- Joins a 750 W servo motor to its machine, carries the front shaft bearing and conducts the stator's heat away. 10,000 a year.
- Datum: mounting face; distances run rearward, x and y from the shaft axis.
- Machine: 95 H7 bore, 100 mm square pad, four M8 screws on a 115 circle at 45°.
- Bearing 47 x 14, from 2.5 to 16.5. A steel plate, 68 across and 2.5 thick, clamps its outer ring from the front, flush with the datum, with three M3 x 8 countersunk screws on a 58 circle.
- Stator: resin starts at 8.3, and silicone sealant closes the gap along the flange's edge and round the posts; 72 H7 register down to 12.5; inside it, free room 53 wide at 12.5, 52.8 at 15.8 and 50.2 at 18.6.
- Steel core face at 20.5, reached through pockets 10.7 wide, tapering to 10, at (43, 26.5), (-26.5, 43), (-43, -26.5), (26.5, -43). M5 screws arrive there and end at 11.
- Shaft collar 25 behind the bearing; from 20 on the rotor turns, 48.4 across.
- Loads: 632 N radial, 204 N thrust, 7.17 Nm. Water jets outside (IP55, which leaves out the shaft's gap).

The bearing must run true to the machine's bore, and the clamping force must reach the steel core, not the resin. At 10,000 a year a die casting in A380 pays, and it conducts heat well. Pilot, mounting face and bearing seat are turned in one set-up, so they share an axis.

The seat is 13.8 deep for a 14 mm ring. The ring stands 0.2 proud and the plate clamps it against a lip with a 42 bore, which clears the shaft's collar. The hub tapers from 52 to 49.4 to stay inside the stator's narrowing room.

Four posts, 10 at the foot, rise to the core. Each gives its M5 screw 9.5 of thread, nearly twice the diameter. All threads are blind, so no water follows them. Pockets 7 deep behind the pilot save metal and still leave a 4 mm floor, with ribs between them.

The model, in CadQuery:

```python
"""Front bracket."""

from math import cos, radians, sin
import cadquery as cq

FLANGE_W, FLANGE_T, FLANGE_R, FLANGE_EDGE = 100, 8, 8, 0.6
PILOT_D, PILOT_H, PILOT_FIT = 95, 3, 0.02
MOUNT_PCD, MOUNT_HOLE = 115, 9
RECESS_D = 69
LEAD_IN = 0.5
CAST_DRAFT = 1.5
CORE_DRAFT = 3
CAST_R = 0.8
BOLTS = [(43, 26.5), (-26.5, 43), (-43, -26.5), (26.5, -43)]
POST_D = 10
POST_TAP = 11
POST_DRILL = 13.5
FRONT_SPIGOT_D, FRONT_SPIGOT_ID, FRONT_SPIGOT_H = 72, 65, 4  # on the front bracket
SPIGOT_PLAY = 0.06
FRONT_BEARING = (20, 47, 14, 28.6)
RETAINER_T = 2.5
RETAINER_PCD = 58
RETAINER_TAP, RETAINER_DRILL = 6.3, 7.1  # blind, below the recess
FRONT_BEARING_Z = RETAINER_T
BEARING_NIP = 0.2  # even the narrowest front outer ring stands proud of the recess, so that the retainer clamps it
RECESS_Z, FRONT_SHOULDER_Z = FRONT_BEARING_Z + BEARING_NIP, FRONT_BEARING_Z + FRONT_BEARING[2]
FRONT_HUB_D, FRONT_HUB_TIP_D, FRONT_HUB_KNEE_Z, FRONT_HUB_Z, FRONT_LIP_D = 52, 49.4, 15.6, 18.2, 42
CORE_Z = 20.5


def polar(radius, angle):
    return radius * cos(radians(angle)), radius * sin(radians(angle))


def level(z):
    return cq.Workplane("XY", origin=(0, 0, z))


RETAINER_SCREWS = [polar(RETAINER_PCD / 2, 90 + 120 * k) for k in range(3)]
MOUNT_HOLES = [polar(MOUNT_PCD / 2, 45 + 90 * k) for k in range(4)]


def ring(outside, inside):
    return cq.Sketch().circle(outside / 2).circle(inside / 2, mode="s")


def turned(points):
    """A section revolved about z, from (diameter, z) corners."""
    return (
        cq.Workplane("XZ")
        .polyline([(d / 2, z) for d, z in points])
        .close()
        .revolve(360, (0, 0, 0), (0, 1, 0))
    )


def drafted(outline, z, angle, depth, floor_r):
    """Pockets sunk from a level, turned about z, with sides that lean in and a rounded floor."""
    return (
        level(z)
        .transformed(rotate=(0, 0, angle))
        .placeSketch(outline)
        .extrude(-depth, taper=CORE_DRAFT)
        .faces("<Z")
        .edges()
        .fillet(floor_r)
    )


def front_pockets():
    """The pockets that core out the flange behind the pilot, with ribs toward the posts."""
    pockets = ring(PILOT_D - 6, FRONT_SPIGOT_D + 4)
    for angle in range(0, 180, 45):
        pockets = pockets.rect(FLANGE_W, 3.5, angle=angle, mode="s")
    pockets = pockets.reset().vertices().fillet(2).reset()
    return drafted(pockets, FLANGE_T, 32, FLANGE_T - 1, 1)


def front_webs():
    """The pockets between the spigot and the hub, clear of the retainer screws."""
    webs = (
        ring(FRONT_SPIGOT_ID, FRONT_HUB_D + 0.5)
        .parray(RETAINER_PCD / 2, 0, 360, 3)
        .circle(4.6, mode="s")
        .reset()
        .vertices()
        .fillet(1.5)
        .reset()
    )
    return drafted(webs, FLANGE_T + FRONT_SPIGOT_H, 90, FRONT_SPIGOT_H + 1, CAST_R)


def front_casting():
    """The front bracket's body before its bores are cut."""
    flange = cq.Sketch().rect(FLANGE_W, FLANGE_W).vertices().fillet(FLANGE_R).reset()
    body = (
        level(FLANGE_T)
        .placeSketch(flange)
        .extrude(-FLANGE_T, taper=CAST_DRAFT)
        .faces(">Z")
        .edges()
        .fillet(FLANGE_EDGE)
    )
    body = (
        body.copyWorkplane(level(0))
        .circle((PILOT_D - PILOT_FIT) / 2)
        .extrude(-PILOT_H)
        .faces("<Z")
        .edges()
        .chamfer(LEAD_IN)
    )
    # Spigot, bearing hub and posts
    body = (
        body.copyWorkplane(level(FLANGE_T))
        .circle((FRONT_SPIGOT_D - SPIGOT_PLAY) / 2)
        .extrude(FRONT_SPIGOT_H)
        .faces(">Z")
        .edges()
        .chamfer(0.3)
    )
    hub = turned([
        (0, FLANGE_T + FRONT_SPIGOT_H), (FRONT_HUB_D, FLANGE_T + FRONT_SPIGOT_H),
        (FRONT_HUB_D - 0.2, FRONT_HUB_KNEE_Z), (FRONT_HUB_TIP_D, FRONT_HUB_Z), (0, FRONT_HUB_Z)])
    posts = (
        level(FLANGE_T)
        .pushPoints(BOLTS)
        .circle(POST_D / 2)
        .extrude(CORE_Z - FLANGE_T, taper=CAST_DRAFT)
    )
    return body.cut(front_webs()).union(hub).union(posts).cut(front_pockets())


def make_front_bracket():
    seat_d = FRONT_BEARING[1]
    bore = turned([
        (0, -PILOT_H), (RECESS_D + 2 * LEAD_IN, -PILOT_H), (RECESS_D, LEAD_IN - PILOT_H), (RECESS_D, RECESS_Z),
        (seat_d + 2 * LEAD_IN, RECESS_Z), (seat_d, RECESS_Z + LEAD_IN), (seat_d, FRONT_SHOULDER_Z),
        (FRONT_LIP_D, FRONT_SHOULDER_Z), (FRONT_LIP_D, FRONT_HUB_Z), (0, FRONT_HUB_Z)])
    recess_floor = cq.Workplane(cq.Plane(origin=(0, 0, RECESS_Z), xDir=(-1, 0, 0), normal=(0, 0, -1)))
    return (
        front_casting()
        .cut(bore)
        .copyWorkplane(level(CORE_Z))
        .pushPoints(MOUNT_HOLES)
        .hole(MOUNT_HOLE)
        .copyWorkplane(recess_floor)
        .pushPoints(RETAINER_SCREWS)
        .hole(3, RETAINER_TAP)
        .pushPoints(RETAINER_SCREWS)
        .hole(2.5, RETAINER_DRILL)
        .copyWorkplane(level(CORE_Z))
        .pushPoints(BOLTS)
        .hole(5, POST_TAP)
        .pushPoints(BOLTS)
        .hole(4.2, POST_DRILL)
    )


result = make_front_bracket()
```
